- Corner joint of a tracked unit's welded frame: it ties a horizontal beam to the track's upright, and takes a removable post from above. Only one of the two corners has the post, but both are to be alike.
- Datum: centre of the joint, at the beam's top face.
- Beam: hollow, 100 wide and 80 high, its end 40 mm from the centre, its top level with the datum.
- Track upright: 90 x 70 mm tube, entering from below and ending 78 mm down; welded.
- Removable post: 70 mm square, standing on the upright and held by one M8 screw, 44 mm down, through the side that faces away from the hedge. It lies against that side, 11 mm off the centre.
- Load: a 4 kN side force at the ground, 738 mm below the datum, shared by two joints.
- Outdoors, in mud.
- 20 needed a year, two on each machine.

Two uprights have to enter one joint from opposite ends, so the simplest form is a short tube. A 100 x 80 x 4 section has a 92 x 72 mm inside, which leaves the 90 x 70 upright 2 mm in all each way. It is also as wide as the beam, so their sides line up for welding.

A length of 155 mm takes the post for 78 mm and the upright for 77 mm. The tube is bent most at the beam's underside, 658 mm above the ground, where the moment is 4 kN × 0.658 m / 2 = 1.3 kN m. The section modulus is about 40 cm³, giving 33 MPa.

It is sawn from S235 and drilled in a jig. A 9 mm hole passes through both 80 mm sides for the M8 screw. The other two walls each have one 11 mm hole, 90 mm lower. Both joints are open to rain at the top. A vent into the beam at the screw's height would let the rain in and hold it 26 mm deep, so the wall there has none: four 9 mm holes in the beam's own side vent it during welding. These are at half the beam's height and could hold rain 31 mm deep, so they must be plugged after welding. Round the upright, a closed weld at the lower end would hold water 15 mm deep, below the lower holes, so this weld leaves 10 mm open under each of them. If the upright lies against one of these walls, the opening at the other has the whole 2 mm. Both openings are at the middle of the 100 mm walls, where the side force causes no bending stress.

CAD program (CadQuery, mm):

```python
"""Socket right: z runs up from its lower end, so the brief's datum is at z = 155; y runs along the beam."""

import cadquery as cq

CLEAR = {3: 3.4, 4: 4.5, 5: 5.5, 6: 6.6, 8: 9, 10: 11}  # ISO 273 medium
BEAM_W = {"left": 80, "right": 100}
BEAM_H = 80
BEAM_WALL = 4
BEAM_TOP = 738
SOCKET_L = 155
SOCKET_PIN_Z = 694


def box_tube(w, h, wall, length):
    """Hollow section along z."""
    outer = cq.Workplane("XY").rect(w, h).extrude(length).edges("|Z").fillet(2 * wall)
    inner = cq.Workplane("XY").rect(w - 2 * wall, h - 2 * wall).extrude(length).edges("|Z").fillet(wall)
    return outer.cut(inner)


w = BEAM_W["right"]

pin = SOCKET_PIN_Z - BEAM_TOP + SOCKET_L
pin_hole = cq.Workplane("YZ").center(0, pin).circle(CLEAR[8] / 2).extrude(w / 2, both=True)
drains = cq.Workplane("XZ").center(0, pin - 90).circle(11 / 2).extrude(BEAM_H / 2, both=True)  # the weld at the lower end leaves 10 mm open under each, as a drain

result = box_tube(w, BEAM_H, BEAM_WALL, SOCKET_L).cut(pin_hole).cut(drains)
```
